Two small sensors under a pallet shuttle's deck look up through a slot for pallets. One bracket has to hold both at their angles. It goes on at each end, so 400 a year.

Measure inward from the end plate's inner face and down from the deck's underside. Each sensor weighs 20 g and has two M3 threads in its side, 16 mm apart; both sides lie in one upright plane, square to the end plate. The first looks straight up, with its screws 48 mm in, at 13 and 29 down. The second looks outward and 25 degrees up, with screws at 102.3 in, 14.9 down, and 116.8 in, 21.7 down. The 8 mm end plate has two 4.5 mm holes, 29 mm to the sensors' side of that plane, at 14 and 30 down. The end plate can only be screwed from outside. The shuttle shakes over rail joints.

Since both sensors seat in one plane, the angle between them can be cut into a flat sheet instead of being bent. One right-angle bend then makes the whole bracket, from 4 mm S235, zinc plated.

The web runs 128 mm in from the end plate and is 32 mm high, from 6 to 38 mm below the deck. It carries four 3.4 mm holes, two upright for the first sensor and two on the 25-degree slant for the second. The last hole keeps about 11 mm to the web's end.

The foot turns toward the sensors' side and lies on the end plate. Its two holes are tapped M4 in the 4 mm sheet, so the screws go in from outside and nobody has to hold a nut. Sensors weighing 40 g together load it little.

The model, in FreeCAD:

```python
"""Pallet bracket. Carries both pallet sensors of one end.

Drawn in the shuttle's place, z up: the end plate's inner face is at y = -504 with +y inward, the deck's underside
at z = 210 (DECK_Z is its top), and the plane of the sensors' sides at x = 49 with the sensors on +x.
"""

import FreeCAD as App
import Part
from FreeCAD import Vector

LENGTH = 1070
DECK_Z = 212
CLEAR = {3: 3.4, 4: 4.5, 5: 5.5, 6: 6.6, 8: 9, 10: 11, 12: 13.5, 16: 17.5}  # clearance holes, ISO 273
BUMPER_D = 18
FACE_Y = LENGTH / 2 - BUMPER_D
FASCIA_T = 2
PANEL_T = 3
PALLET_X = 57
PALLET_EYE_AT, PALLET_BEAM_Y, PALLET_SLANT, PALLET_SET_BACK = (-456, 207), -438, 25, 30  # one looks up, one ahead under the carried pallet
PALLET_SENSOR, PALLET_SENSOR_SCREWS = (16, 20, 32), (10, 26)
PALLET_BRACKET, PALLET_BRACKET_Z, PALLET_SCREWS = (4, 88, 128), (172, 204), ((78, 180), (78, 196))  # thickness, end of the foot, reach
END_T = 8
END_Y = FACE_Y - FASCIA_T - PANEL_T - END_T  # inside of the end plates
X, Y, Z = Vector(1, 0, 0), Vector(0, 1, 0), Vector(0, 0, 1)


def bent_strip(points, t, r, low, top):
    """A sheet with one bend, from its sharp outline; the bend's outer corner is points[0], its inner one points[3]."""
    outline = [Vector(u, v, low) for u, v in points]
    strip = Part.Face(Part.makePolygon(outline + outline[:1])).extrude(Z * (top - low))
    for corner, radius in ((outline[0], r + t), (outline[3], r)):
        middle = corner + Z * ((top - low) / 2)
        bend = [e for e in strip.Edges if e.CenterOfMass.distanceToPoint(middle) < 0.01]
        strip = strip.makeFillet(radius, bend)
    return strip


PALLET_WAY = App.Rotation(X, -PALLET_SLANT).multVec(Vector(0, -1, 0))
PALLET_PLACES = {"Pallet eye": (Vector(PALLET_X, *PALLET_EYE_AT), Z),
                 "Pallet laser": (Vector(PALLET_X, PALLET_BEAM_Y, DECK_Z) - PALLET_WAY * PALLET_SET_BACK, PALLET_WAY)}
PALLET_WEB_X = PALLET_X - PALLET_SENSOR[0] / 2 - PALLET_BRACKET[0]
PALLET_SENSOR_SEATS = [at + X * (PALLET_WEB_X - PALLET_X) - way * z for at, way in PALLET_PLACES.values() for z in PALLET_SENSOR_SCREWS]

(t, foot, reach), (low, top) = PALLET_BRACKET, PALLET_BRACKET_Z
x, y = PALLET_WEB_X, -END_Y
bracket = bent_strip([(x, y), (foot, y), (foot, y + t), (x + t, y + t), (x + t, y + reach), (x, y + reach)], t, t, low, top)
holes = [Part.makeCylinder(CLEAR[3] / 2, t + 2, seat - X, X) for seat in PALLET_SENSOR_SEATS]
holes += [Part.makeCylinder(2, t + 2, Vector(u, y - 1, z), Y) for u, z in PALLET_SCREWS]

result = bracket.cut(holes)
Part.show(result)
```
